- Bumper for one corner of a 225 g drone. A flat wall, met up to 45° either side of the arm's direction, should touch it before the blades.
- Datum: rotor axis; x outward, z from the floor.
- Blades: 150 mm circle, z 85 to 91.
- It fixes to the landing leg's outer side: a recess with its floor at x 13.2, 9.5 wide from z 55.7 to the leg's top at z 65, running on below, 8.3 wide and narrowing to 6.9 at z 33.
- Two openings in that floor: 8.1 wide, z 60.2 to 63.4, open behind at x 8.3; and 3.8 wide, z 56 to 58.4, open behind at x 9.6.
- Bump at 1 m/s, about 0.11 J. The owner fits and removes it by hand.
- 200,000 a year.

The wall can come from 45° either side, so a loop 84 mm wide does the job of a full ring. Its bow reaches 89.7 mm from the rotor axis, 14.7 mm past the tips. At 45° it still leads by about 8 mm. It lies some 22 mm under the blades, so a lean of more than about 20° lets the blade touch first.

Polypropylene bends in the bump, and the loop must stop the drone before the blades arrive. The rod is 4.6 mm high at the root, where the lever is longest, and flattens to 4 x 2.5 mm at the bow.

To stop the drone within the guard's lead takes 2 x 0.11 J / (14.7 mm)² = 1.0 N/mm straight on, and 1.7 N/mm at 45°, where two guards share the bump over 8 mm. So the rod is 4 mm wide. Reckoned as a plane frame at 1400 MPa, the loop has about 1.6 N/mm straight on and 2.6 N/mm at 45°, and the drone stops in about 12 and 6.5 mm. That is for a level drone: at 45° only 1.5 mm of the lead is left, so with a lean of more than about 4° the blades still strike the wall at the end of such a bump. A rod only 2 mm wide along its sides would have about 0.5 N/mm either way, and the blades would strike the wall after it. At the leg the rod narrows to 3.5 mm, as two slanting 4 mm rods would take 10.2 mm of a recess 9.5 mm wide.

A plug of 8 x 3.2 mm, 5 mm long, fills the upper opening and carries the leverage. Two 0.8 mm prongs only keep it in: their barbs catch 0.35 mm behind the other opening, with ramps that let it pull out. A tongue fills the leg's recess. The mould needs one small slide, between plug and prongs.

The part in FreeCAD (millimetres):

```python
"""Guard."""

import math
import FreeCAD as App
import Part
from FreeCAD import Vector

DRAFT = 0.6
LEG_TOP = 65
GUARD_ROOT, GUARD_Z, GUARD_RISE = 14, 60.5, 5
# the loop from its root to the middle of its bow: x, y, width and height of the rod; 4 wide, to stop the drone before the blades touch
GUARD = [(13.9, 1.8, 3.2, 4.6), (26, 11.3, 4, 4.2), (38, 20.1, 4, 3.7), (50, 28.9, 4, 3.2), (61.5, 37.3, 4, 2.8), (67, 39.9, 4, 2.6), (73, 39.8, 4, 2.5),
         (78.5, 36.5, 4, 2.5), (82.5, 30.5, 4, 2.5), (85.6, 21, 4, 2.5), (87.3, 11, 4, 2.5), (88, 0, 4, 2.5)]
PRONG, PRONG_Z, PRONG_H = [(13.6, 1.05), (7.7, 1.05), (7.7, 1.7), (9.05, 2.25), (9.32, 2.25), (9.55, 1.85), (13.6, 1.85)], 57.2, 2.4  # barbs with a 60 degree ramp, so that the guard pulls out
GUARD_PLUG, GUARD_PLUG_Z, GUARD_PLUG_TIP = 8, (60.2, 63.4), 8.3  # a plug in a socket of the leg takes the bow's leverage off the prongs
GUARD_TONGUE = [(33.2, 13.55, 14.5, 3.3), (55.8, 13.3, 14.75, 4.05), (55.85, 13.3, 14.75, 4.6), (PRONG_Z + PRONG_H / 2, 13.25, 14.77, 4.65), (GUARD_Z, 13.3, 14.8, 4.6), (LEG_TOP - 0.1, 13.35, 14.75, 4.55)]


def polar(r, angle):
    return r * math.cos(math.radians(angle)), r * math.sin(math.radians(angle))


def lean(length, angle=DRAFT):
    return length * math.tan(math.radians(angle))


def box_of(a0, a1, b0, b1):
    return [(a0, b0), (a1, b0), (a1, b1), (a0, b1)]


def outline(points):
    """A closed wire through the corners."""
    return Part.makePolygon([*points, points[0]])


def eased(rows, steps):
    """The rows with more between them, on curves that never overshoot."""
    rates = [[v - u for u, v in zip(a, b)] for a, b in zip(rows, rows[1:])]
    slopes = [rates[0], *([2 * p * q / (p + q) if p * q > 0 else 0 for p, q in zip(a, b)] for a, b in zip(rates, rates[1:])), rates[-1]]
    blend = lambda t, a, b, p, q: (1 + 2 * t) * (1 - t) ** 2 * a + t * (1 - t) ** 2 * p + t * t * (3 - 2 * t) * b + t * t * (t - 1) * q
    return [*(tuple(blend(i / steps, *v) for v in zip(rows[k], rows[k + 1], slopes[k], slopes[k + 1])) for k in range(len(rates)) for i in range(steps)), tuple(rows[-1])]


def lefts(points):
    """The unit normal to the left of a line of points, at each of them."""
    return [Vector(a[1] - b[1], b[0] - a[0], 0).normalize() for a, b in zip([points[0], *points], [*points[1:], points[-1]])]


def guard_plug(tip, root):
    wires = []
    for x, grow in ((tip, 0), (root, lean(root - tip))):
        corners = box_of(-GUARD_PLUG / 2 - grow, GUARD_PLUG / 2 + grow, GUARD_PLUG_Z[0] - grow, GUARD_PLUG_Z[1] + grow)
        wires.append(outline([Vector(x, y, z) for y, z in corners]))
    return Part.makeLoft(wires, True, True)


GUARD_PLANE = App.Placement(Vector(GUARD_ROOT, 0, GUARD_Z), App.Rotation(Vector(0, 1, 0), -GUARD_RISE))

rows = [*GUARD, *[(x, -y, w, h) for x, y, w, h in reversed(GUARD[:-1])]]
rows = eased([(10, -1.3, *rows[0][2:]), *rows[1:-1], (10, 1.3, *rows[0][2:])], 2)  # the roots lean inward, to stay within the leg's recess
rods = []
for (x, y, w, h), n in zip(rows, lefts(rows)):
    centre = Vector(x - GUARD_ROOT, y, 0)
    points = [GUARD_PLANE.multVec(centre + Vector(0, 0, h / 2 * a) - n * (w / 2 * b)) for a, b in (polar(1, 45 * k) for k in range(8))]
    curve = Part.BSplineCurve()
    curve.interpolate(Points=points, PeriodicFlag=True, Parameters=[float(k) for k in range(9)])
    rods.append(Part.Wire([curve.toShape()]))

guard = Part.makeLoft(rods[1:-1], True, False, False, 8)
for s, (end, inner) in ((1, (rods[0], rods[1])), (-1, (rods[-1], rods[-2]))):
    room = Part.makeBox(30 - GUARD_ROOT - 0.6, 20, 20, Vector(GUARD_ROOT + 0.6, min(0, 20 * s), 50))  # starts just inside the tongue's face
    guard = guard.fuse(Part.makeLoft([end, inner], True, True).common(room))

tongue = Part.makeLoft([outline([Vector(x, y, z) for x, y in box_of(back, face, -w, w)]) for z, back, face, w in GUARD_TONGUE], True, True)
guard = guard.fuse(tongue)

plug = guard_plug(GUARD_PLUG_TIP, 13.6)
plug = plug.makeChamfer(0.4, [e for e in plug.Edges if e.CenterOfMass.x < GUARD_PLUG_TIP + 0.1])
guard = guard.fuse(plug)

for s in (1, -1):  # two prongs snap through the leg's slot
    prong = outline([Vector(x, y * s, PRONG_Z - PRONG_H / 2) for x, y in PRONG])
    guard = guard.fuse(Part.Face(prong).extrude(Vector(0, 0, PRONG_H)))

result = guard.removeSplitter()
Part.show(result)
```
